The wearer of this exoskeleton has no feeling in his legs, so he won't notice a sore. A metal cuff holds each thigh, and something soft must lie between.
- Cuff: 4 mm sheet, 70 high, open toward the other leg. Inside it has a flat seat 32 wide, with curves of radius 60 on both sides.
- Two M5 screws in the seat, 19 apart at mid-height; their heads are 9.5 across and 2.75 high, and must stay reachable.
- A strap 50 wide closes the cuff over the open side.
- Thighs from 108 to 160 across; those over 130 with the legs set wider apart.
- A limp leg held level presses with up to 180 N.
- It must open for the leg, and no metal edge or strap may touch the skin.
- 20 a year.

A lining that ends with the cuff would leave the strap on bare skin. The pad therefore goes once round the leg, as one strip about 635 long whose two flaps overlap on the open side. A strip of 470 is enough for a 108 mm thigh, where its flaps overlap by some 50 mm. But round one of 130 it leaves a gap of about 20 under the strap, and round one of 160 a gap of about 113. The outer flap is therefore 165 longer. It is marked on the wearer where the flaps overlap by some 50, and trimmed with the leg out of the cuff, since he wouldn't feel a cut. The program draws it untrimmed and pulled in to 102 mm, where they overlap by some 215.

It is 80 high, 5 more than the cuff at each edge, so the sheet's edges don't reach the skin. Foam of 6 mm stands 3.25 above the 2.75 high screw heads. The sheet backs only 70 of the pad's 80, so over 70 × 108 mm, 180 N are about 24 kPa at best. Skin gets too little blood from about 4 kPa on if it lasts, and this wearer won't feel it. The leg may therefore be held level only briefly, and the skin under the pad must be looked at after each use.

The foam must be a firm, closed-cell one that gives less than a third under 24 kPa. A soft one would let the leg down onto the heads.

Two holes of 11 let the heads sit in the foam. Holes right through the pad would leave the heads bare toward the skin, and flesh pressed into a hole can reach the metal. A loose disc in the hole could fall out unfelt. The holes are therefore only 4 deep, from the cuff's side, and the 2 of foam left over each head are a lid: a knife cuts round it, all but 5 mm. It folds open toward the leg, so a key reaches the screw, and the screw comes out, without peeling the pad off. Shut, it lies 1.25 above the head. Where the pad gives by a third, or 2 mm, the lid comes down on the head and gives by 0.75, which is about the same share. One 3 thick would be squeezed by over half, and press on the skin as a hard spot. A lid that is torn or left open bares the head, so the lids must be looked at before the leg goes in, and whenever the skin is.

It is cut flat from foam laminated of two sheets, one 4 thick with the holes and one 2 thick without, laid round the cuff's form and glued in.

CAD program (CadQuery, mm):

```python
"""Thigh pad."""

import math
import cadquery as cq

CUFF_FLAT = 32
SHELL_T = 4
PAD_T = 6
THIGH_CUFF_R = 64
THIGH_PAD_H = 80
CUFF_SCREWS = (-9.5, 9.5)
PAD_HOLE = 11
PAD_LID = 2  # foam left over each screw's head; a knife cuts round it, all but 5, so that it folds open


def polar(r, angle, centre=(0, 0)):
    return centre[0] + r * math.cos(math.radians(angle)), centre[1] + r * math.sin(math.radians(angle))


def runs(circles):
    """The straight runs of a line led round circles (x, y, r): it turns left round r > 0 and right round r < 0."""
    out = []
    for (x0, y0, r0), (x1, y1, r1) in zip(circles, circles[1:]):
        heading = math.degrees(math.atan2(y1 - y0, x1 - x0) - math.asin((r1 - r0) / math.hypot(x1 - x0, y1 - y0)))
        out.append((polar(r0, heading - 90, (x0, y0)), polar(r1, heading - 90, (x1, y1)), heading))
    return out


def turn(r, before, after):
    return (after - before) % 360 if r > 0 else -((before - after) % 360)


def course(sketch, circles):
    """Draws that line on from its first point."""
    straights = runs(circles)
    for k, (_, end, heading) in enumerate(straights):
        sketch = sketch.lineTo(*end)
        if k + 1 < len(straights):
            x, y, r = circles[k + 1]
            onward, _, after = straights[k + 1]
            sketch = sketch.threePointArc(polar(r, heading - 90 + turn(r, heading, after) / 2, (x, y)), onward)
    return sketch


def band(circles, t):
    """A strip of thickness t seen on edge; its middle runs from the first point round the circles to the last."""
    out = [(x, y, r - t / 2) for x, y, r in circles]
    back = [(x, y, -r - t / 2) for x, y, r in reversed(circles)]
    sketch = course(cq.Workplane("XY").moveTo(*runs(out)[0][0]), out)
    return course(sketch.lineTo(*runs(back)[0][0]), back).close()


def off_circle(x, y, r, angle, length):
    """The point that lies a length along the tangent, anticlockwise, from a circle's point at that angle."""
    return (*polar(length, angle + 90, polar(r, angle, (x, y))), 0)


def pad_course(r):
    """Once round the leg; its two flaps overlap on the inner side. The outer one is drawn untrimmed, long enough for a thigh of 160."""
    x, mid = CUFF_FLAT / 2, r - SHELL_T - PAD_T / 2
    under = mid - PAD_T - 0.1
    bend = 40  # leads the inner flap from under the outer one's end to the seat
    return [off_circle(x, r, under, 7, -2), (x, r, under), (-x, r, under), (-x, r - mid + bend, bend), (x, r, mid), (-x, r, mid),
            off_circle(-x, r, mid, 208, 2)]


def strip(circles, t, width):
    return band(circles, t).extrude(width / 2, both=True)


holes = (
    cq.Workplane("XZ", origin=(0, SHELL_T, 0))  # from the cuff's side
    .pushPoints([(x, 0) for x in CUFF_SCREWS])
    .circle(PAD_HOLE / 2)
    .extrude(-(PAD_T - PAD_LID))
)

result = strip(pad_course(THIGH_CUFF_R), PAD_T, THIGH_PAD_H).cut(holes)
```
